In a ratchet cutter this piece pushes a toothed blade round, with up to 6 kN. Datum is the blade's axis. The teeth have a tip radius of 46.1 mm, a pitch of 3.05° and a depth of 0.9 mm; their steep flanks lean 25° from the radius, their backs 57°. The push comes from a 6 mm pin, at (−59.9, 12.1) with the lever shut, which swings on a 9 mm radius about (−52, 7.7). The piece meets the teeth near 150°, where one tooth's tip stands at 149.65° with the lever shut, and rocks about 2.5° against them in a stroke. A 3.2 mm coil spring presses on it at (−48.8, 25.5), along a line at 120° that leans as it moves. A 2.5 mm pin, driven in at (−43.6, 28.3), lifts it out. The room is 5.2 mm high and greased. 8,000 a year.

One tooth flank offers only about 5 mm², so 6 kN on a single tooth would mean 1,200 MPa. I use three teeth. Because the pawl rocks, a straight row would load one end tooth at a time. The front flank is therefore relieved by 4°, the middle one by 1°, and the last tooth is set back 0.02 mm.

It is 42CrMo4, blanked 5 mm thick, which leaves 0.1 mm at each face. One broach cuts all three teeth, so their spacing doesn't depend on separate set-ups. Then it is drilled, hardened, and ground in the bore.

The eye has a radius of 4.2 mm, so its wall is 1.2 mm. That is enough, because the pin pushes towards the solid body and not against the thin side. The spring sits in a notch 4.8 mm wide with one wall flared by 16°, so it can lean without being pinched. The lift pin's hole has a small countersink as a lead-in.

CAD program (CadQuery, mm):

```python
"""Drive pawl.

Drawn about the blade's axis, in place on the toothed blade (the sector) with the lever shut.
The result is then moved: its origin is the axis of the 6 mm pin's bore, on the lower face.
"""

from math import cos, radians, sin, tan
import cadquery as cq


def polar(radius, angle, centre=(0, 0)):
    return (centre[0] + radius * cos(radians(angle)), centre[1] + radius * sin(radians(angle)))


PAWL_T = 5
HINGE = (-52, 7.7)
CRANK_D = 6
CRANK_R, CRANK_ANGLE = 9, 151  # near the line of centres, so that the pawl turns with the sector and its teeth share the load
CRANK = polar(CRANK_R, CRANK_ANGLE, HINGE)
TIP_R = 46.1
PITCH = 3.05
LAST_TOOTH = 225.9
TOOTH_H, FLANK, RAMP, ROOT_R = 1.07, 25, 57, 0.3
PAWL_BACK, PAWL_FLANK_L = 52, 1.7
DRIVE_GAP = 26
DRIVE_CROWN = [(4, 0), (1, 0), (0, 0.02)]  # from the front tooth: the flank's relief angle, and the tooth's set-back
PAWL_EYE_R = 4.2
DRIVE_BODY = [(-55, 14.5, 3), polar(PAWL_EYE_R, -10, CRANK), polar(PAWL_EYE_R, 133, CRANK), (-43.4, 33.4, 2.9)]
DRIVE_PIN = (-43.6, 28.3)
LIFT_PIN_D = 2.5
LEAD_IN = 0.3
DRIVE_SEAT = ((-48.8, 25.5), 120, 11)
SEAT_W = 4.8
SEAT_R = 1.05
SEAT_FLARE = 16  # the drive pawl's spring leans as the pawl strokes, so both its seats open to one side


def outline(corners):
    """A polygon whose corners are rounded where they carry a radius."""
    points = [c[:2] for c in corners]
    sketch = cq.Sketch().polygon([*points, points[0]])
    for x, y, radius in (c for c in corners if len(c) == 3):
        sketch = sketch.reset().vertices(cq.NearestToPointSelector((x, y, 0))).fillet(radius)
    return sketch.reset()


def seat(floor, angle, length, flare):
    """The notch that takes one end of a pawl spring, from its floor outward; its right wall leans by flare."""
    half, lean = SEAT_W / 2, length * tan(radians(flare))
    corners = [(0, half, SEAT_R), (0, -half, SEAT_R), (length, -half - lean), (length, half)]
    return (
        cq.Workplane("XY")
        .placeSketch(outline(corners))
        .extrude(PAWL_T)
        .rotate((0, 0, 0), (0, 0, 1), angle)
        .translate((*floor, 0))
    )


def vee(back, flank=FLANK):
    """The point of a vee whose round end lies in the root behind a tooth at (TIP_R, 0)."""
    def to_centre(lean, steep):
        return cq.Vector(*polar(ROOT_R / sin(radians(lean + steep) / 2), (lean - steep) / 2))
    return cq.Vector(TIP_R - TOOTH_H, TOOTH_H * tan(radians(FLANK))) + to_centre(RAMP, FLANK) - to_centre(back, flank)


def pawl_teeth(gap, crown):
    """The corners of a pawl's teeth as they lie in the sector, from the front flank to the last back."""
    corners = []
    for k, (relief, set_back) in enumerate(crown):
        turn, flank = LAST_TOOTH - PITCH * (gap - k), FLANK - relief
        point = vee(PAWL_BACK, flank)
        tip = polar(set_back, turn + RAMP, polar(point.y, turn + 90, polar(point.x, turn)))
        corners += [(*polar(PAWL_FLANK_L, turn - flank, tip), ROOT_R), (*tip, ROOT_R)]
    return [corners[0][:2], *corners[1:], polar(4, turn + PAWL_BACK, tip)]


eye = cq.Workplane("XY").center(*CRANK).circle(PAWL_EYE_R).extrude(PAWL_T)

pawl = (
    cq.Workplane("XY")
    .placeSketch(outline(pawl_teeth(DRIVE_GAP, DRIVE_CROWN) + DRIVE_BODY))
    .extrude(PAWL_T)
    .union(eye)
    .cut(seat(*DRIVE_SEAT, SEAT_FLARE))
    .faces(">Z")
    .workplane(origin=(0, 0, 0))
    .pushPoints([CRANK])
    .hole(CRANK_D)
    .pushPoints([DRIVE_PIN])
    .cskHole(LIFT_PIN_D, LIFT_PIN_D + 2 * LEAD_IN, 90)
)

result = pawl.translate((-CRANK[0], -CRANK[1], 0))
```
